- Holds 40 litres of crop spray in a drone and lifts out upward. 30,000 a year.
- Datum: x from the centre plane, y forward, z from the ground.
- Rests on three load cells by feet at (±163, 51, 585), on faces falling 12° forward, and (0, 284, 528), rising 9° forward.
- Body beams: inner faces at x ±152, below the rear feet. Above them, folded arms pass at x ±220.
- Battery behind y -42; nose covers from y 308 in the middle, and from y 272 beyond x ±136.
- Outlet: 25 mm hole at (0, 5, 235), facing down, with a flat for a welded 88 x 46 flange.
- Level sensor: 16 mm hole at (0, 110, 250).
- Filler: external thread 100 x 5 for a cap, at least 75 mm clear, reachable from above on the left.
- Load: 40 kg at 2 g. Pesticides, sun.

HDPE resists spray chemicals and welds well, which the feet and the outlet flange need. It must be a UV-stabilised grade, as plain HDPE turns brittle in the sun. At 30,000 a year blow moulding gives a closed tank in one shot, with the thread formed on the neck; only the outlet and sensor holes are drilled.

The lower part is 295 mm wide at its widest, near the front, and drops between the beams with 4.4 mm on each side there. Above them the tank widens to about 424 mm, and the shoulders carry the rear feet. A groove down the front lets it pass the front load cell on the way in. At 2 g the load is about 800 N, or some 270 N a foot.

The floor slopes from front and back to a sump 11 mm deeper, so little liquid is left behind. The wall is 2.5 mm, and the main edges are rounded to 14 mm so that the plastic does not thin out there.

The neck leans 10° to the left, toward the person filling. It is 91 mm wide inside, which leaves room for a strainer.

CAD program (FreeCAD, mm):

```python
"""Tank."""

import math
import FreeCAD as App
import Part
from FreeCAD import Vector

BOTH = (1, -1)
FRONT, REAR = BOTH
HINGE_X = 229
HINGE_Y = {FRONT: 345, REAR: -238}
HINGE_Z = {FRONT: 481, REAR: 590}
FRAME_TILT = 10  # both cross frames lean back, so that the folded arms pass each other
HINGE_CANT = {FRONT: 2.5, REAR: 6.5}
FRAME_BACK = -28
FRAME_HALF = 39.1
FRAME_KNEE = 120
FRAME_DRAFT = 0.8
BEAM_X, BEAM_W, BEAM_H = 177, 25, 60  # its outer face
CELL_HEIGHT = 22
CELL_Y = 40
FRONT_CELL_Y = -52
TANK_WALL, TANK_R, TANK_WIDEST, TANK_RIDGE = 2.5, 14, 205, 50
TANK_UPPER = [((0, TANK_RIDGE, 702), (0, -0.03, 1)), ((0, TANK_RIDGE, 702), (0, 0.08, 1)), ((212, TANK_WIDEST, 0), (1, -0.02, 0)), ((212, TANK_WIDEST, 0), (0.6, 0.8, 0)), ((0, 298, 0), (0, 1, 0)), ((0, 298, 640), (0, 1, 0.8)),
              ((212, TANK_WIDEST, 645), (0.6, 0.8, 0.8)), ((212, TANK_WIDEST, 645), (1, 0.1, 0.8)), ((209, TANK_RIDGE, 668), (1, -0.04, 0.8)), ((0, -38, 0), (0, -1, 0)), ((180, -38, 0), (1, -1, 0)), ((0, -38, 680), (0, -1, 1))]
TANK_LOWER = [((147, TANK_WIDEST, 0), (1, -0.02, 0)), ((0, 305, 0), (0, 1, 0)), ((147, 244, 0), (0.6, 0.8, 0)), ((0, -32, 0), (0, -1, 0)), ((0, 305, 570), (0, 0.25, 1)), ((0, 258, 322), (0, 1, -0.5)),
              ((0, 258, 322), (0, 0.8, -1)), ((0, 5, 246), (0, 0.04, -1)), ((0, 5, 246), (0, -0.1, -1)), ((143, 5, 285), (1, 0.05, -0.8)), ((143, 5, 285), (1, -0.1, -0.8))]
TANK_VALLEY = [((0, 46, 702), (0, 0.28, -1)), ((38, 0, 690), (1, 0.3, -1)), ((0, -90, 0), (0, -1, 0)), ((0, 0, 760), (0, 0, 1))]
NECK_AT, NECK_LEAN, NECK_D, NECK_H = (-110, TANK_RIDGE, 700), 10, 100, 44
NECK_ROOT = 96
NECK_PITCH = 5
NECK_THREAD = 31
OUTLET_Y, OUTLET_Z, OUTLET_BORE, SUMP, SUMP_R = 5, 235, 25, (100, 58), 5
LEVEL_SENSOR_Y, LEVEL_SENSOR_D = 110, 16
X, Y, Z = Vector(1, 0, 0), Vector(0, 1, 0), Vector(0, 0, 1)


def tan(degrees):
    return math.tan(math.radians(degrees))


def cos(degrees):
    return math.cos(math.radians(degrees))


def pos(x, y, z=0):
    return App.Placement(Vector(x, y, z), App.Rotation())


def rot(axis, degrees):
    return App.Placement(Vector(0, 0, 0), App.Rotation(axis, degrees))


FLIP = rot(X, 180)


def at(point, z_dir, x_dir):
    """A place at the point, with its z along z_dir."""
    z_dir, x_dir = Vector(*z_dir), Vector(*x_dir)
    return App.Placement(Vector(*point), App.Rotation(x_dir, z_dir.cross(x_dir), z_dir, "ZXY"))


def spot(place, x=0, y=0, z=0):
    return place.multVec(Vector(x, y, z))


def way(place, direction=Z):
    return place.Rotation.multVec(direction)


def placed(shape, place):
    return shape.transformed(place.toMatrix())


def sketch(corners):
    """A face in the XZ plane through corners (x, z) or (x, z, radius)."""
    points = [Vector(c[0], 0, c[1]) for c in corners]
    turns = []
    for corner, before, here, after in zip(corners, points[-1:] + points[:-1], points, points[1:] + points[:1]):
        if len(corner) == 2:
            turns.append((here,))
            continue
        r = corner[2]
        into, out = (here - before).normalize(), (after - here).normalize()
        half = math.degrees(into.getAngle(out)) / 2
        turns.append((here - into * (r * tan(half)), here + (out - into).normalize() * (r * (1 / cos(half) - 1)), here + out * (r * tan(half))))
    edges = []
    for turn, following in zip(turns, turns[1:] + turns[:1]):
        if len(turn) == 3:
            edges.append(Part.Arc(*turn).toShape())
        if (following[0] - turn[-1]).Length > 1e-6:
            edges.append(Part.LineSegment(turn[-1], following[0]).toShape())
    return Part.Face(Part.Wire(edges))


def turned(profile, place):
    """Revolves a profile of (radius, z) or (radius, z, fillet) about the z of the place."""
    return placed(sketch(profile).revolve(Vector(0, 0, 0), Z, 360), place)


def drilled(place, d, depth):
    """A hole down the -z of its place, ending in the drill's point."""
    r = d / 2
    return turned([(0, 0.5), (r, 0.5), (r, -depth), (0, -depth - 0.6 * r)], place)


def faceted(facets, radius, inset=0):
    """A block, symmetric in x, trimmed by facets (a point, the outward normal), with all edges rounded; inset gives the room inside a wall."""
    block = Part.makeBox(1000, 1000, 1000, Vector(-500, -500, 0))
    for point, normal in facets:
        for side in BOTH if normal[0] else (1,):
            outward = Vector(side * normal[0], normal[1], normal[2]).normalize()
            origin = Vector(side * point[0], point[1], point[2]) - outward * radius
            outside = Part.makeBox(3000, 3000, 1500, Vector(-1500, -1500, 0))
            outside.Placement = App.Placement(origin, App.Rotation(Z, outward)) * outside.Placement
            block = block.cut(outside).Solids[0]
    return block.makeOffsetShape(radius - inset, 1e-4, True)


def creases(body):
    """The edges at which two faces meet at an angle."""
    found = []
    for edge in body.Edges:
        faces = body.ancestorsOfType(edge, Part.Face)
        if len(faces) != 2:
            continue
        middle = edge.valueAt(edge.getParameterByLength(edge.Length / 2))
        one, other = [face.normalAt(*face.Surface.parameter(middle)) for face in faces]
        if math.degrees(one.getAngle(other)) > 2:
            found.append(edge)
    return found


FRAMES = {end: pos(0, HINGE_Y[end], HINGE_Z[end]) * rot(X, FRAME_TILT) * rot(Z, 90 - 90 * end) for end in BOTH}


def frame_middle(end, x):
    """The height of a cross frame's centre line."""
    return (max(abs(x), FRAME_KNEE) - HINGE_X) * tan(HINGE_CANT[end])


def flange(end, upper):
    """The upper (1) or lower (-1) face of a cross frame's middle, looking out."""
    return FRAMES[end] * at((0, FRAME_BACK, frame_middle(end, 0) + upper * FRAME_HALF), (0, tan(FRAME_DRAFT), upper), X)


BEAM_ENDS = {end: spot(FRAMES[end], 0, FRAME_BACK, frame_middle(end, BEAM_X)) for end in BOTH}
BEAM_RUN = BEAM_ENDS[FRONT] - BEAM_ENDS[REAR]
BEAM = at(BEAM_ENDS[REAR], BEAM_RUN, X)  # z forward along the beams, y down


def beam_point(x, y, above=0):
    return spot(BEAM, x, -above, (y - BEAM_ENDS[REAR].y) / BEAM_RUN.y * BEAM_RUN.Length)


CELLS = [at(beam_point(side * (BEAM_X - BEAM_W / 2 - 1), CELL_Y, BEAM_H / 2), way(BEAM, Vector(0, -1, 0)), BEAM_RUN) for side in BOTH] + [flange(FRONT, 1) * pos(0, FRONT_CELL_Y - FRAME_BACK) * rot(Z, 90)]
NECK = pos(*NECK_AT) * rot(Y, -NECK_LEAN)
OUTLET = pos(0, OUTLET_Y, OUTLET_Z)
TANK_FLOOR = at(TANK_LOWER[7][0], TANK_LOWER[7][1], X)
LEVEL_SENSOR = TANK_FLOOR * pos(0, OUTLET_Y - LEVEL_SENSOR_Y)
TANK_HOLES = [drilled(OUTLET * FLIP, OUTLET_BORE, 5), drilled(LEVEL_SENSOR, LEVEL_SENSOR_D, 5)]


def neck_thread(foot, crest, start, turns, tip=1.2):
    """A bead with 30 degree flanks."""
    half = tip / 2 + abs(crest - foot) * tan(30)
    path = Part.makeHelix(NECK_PITCH, turns * NECK_PITCH, foot)
    path.translate(Vector(0, 0, start))
    profile = sketch([(foot, start - half), (crest, start - tip / 2), (crest, start + tip / 2), (foot, start + half)])
    return Part.Wire(path.Edges).makePipeShell([profile.OuterWire], True, True)


def tank_body(inset):
    """With its neck as long as it is blown."""
    cell_up, front_up = way(CELLS[0]), way(CELLS[2])
    shoulder = (spot(CELLS[0], 0, 0, CELL_HEIGHT), (0, -cell_up.y, -cell_up.z))
    ledge = (spot(CELLS[2], 0, 0, CELL_HEIGHT), (0, front_up.y, front_up.z))
    groove = [ledge, ((20, 262, 0), (1, -0.2, 0)), ((0, 262, 0), (0, -1, 0)), ((0, 340, 0), (0, 1, 0)), ((0, 0, 250), (0, 0, -1))]  # it passes the front load cell as the tank is lowered
    sump = [(spot(OUTLET, *point), normal) for point, normal in (((0, 0, 0), (0, 0, -1)), ((0, 0, 40), (0, 0, 1)), ((SUMP[0] / 2, 0, 0), (1, 0, 0)), *(((0, s * SUMP[1] / 2, 0), (0, s, 0)) for s in BOTH))]
    body = faceted(TANK_UPPER + [shoulder], TANK_R, inset)
    body = body.fuse(faceted(TANK_LOWER, TANK_R, inset))
    body = body.makeFillet(3 + inset, creases(body))
    body = body.cut([faceted(groove, 8, -inset), faceted(TANK_VALLEY, 10, -inset)])
    body = body.makeFillet(6 - inset, creases(body))
    body = body.fuse(turned([(0, -30), (76 - inset, -30), (72 - inset, -8, 10), (NECK_D / 2 + 4 - inset, 19 - inset / 2, 4), (NECK_ROOT / 2 - inset, 23 - inset / 2), (NECK_ROOT / 2 - inset, 2 * NECK_H), (0, 2 * NECK_H)], NECK * rot(Z, 60)))
    body = body.fuse(faceted(sump, SUMP_R, inset))
    body = body.makeFillet(3.5 + inset, creases(body))
    r = NECK_ROOT / 2 - inset
    thread = neck_thread(r - 0.3, r + 0.4 if inset else NECK_D / 2, NECK_THREAD, 2)  # inside, the wall sinks a little into the bead
    return body.fuse(placed(thread, NECK * rot(Z, 90)))


tank = tank_body(0)
tank = tank.cut(placed(Part.makeCylinder(NECK_D, 2 * NECK_H, Vector(0, 0, NECK_H)), NECK))
tank = tank.cut(tank_body(TANK_WALL))
tank = tank.cut(TANK_HOLES)

result = tank
Part.show(result)
```
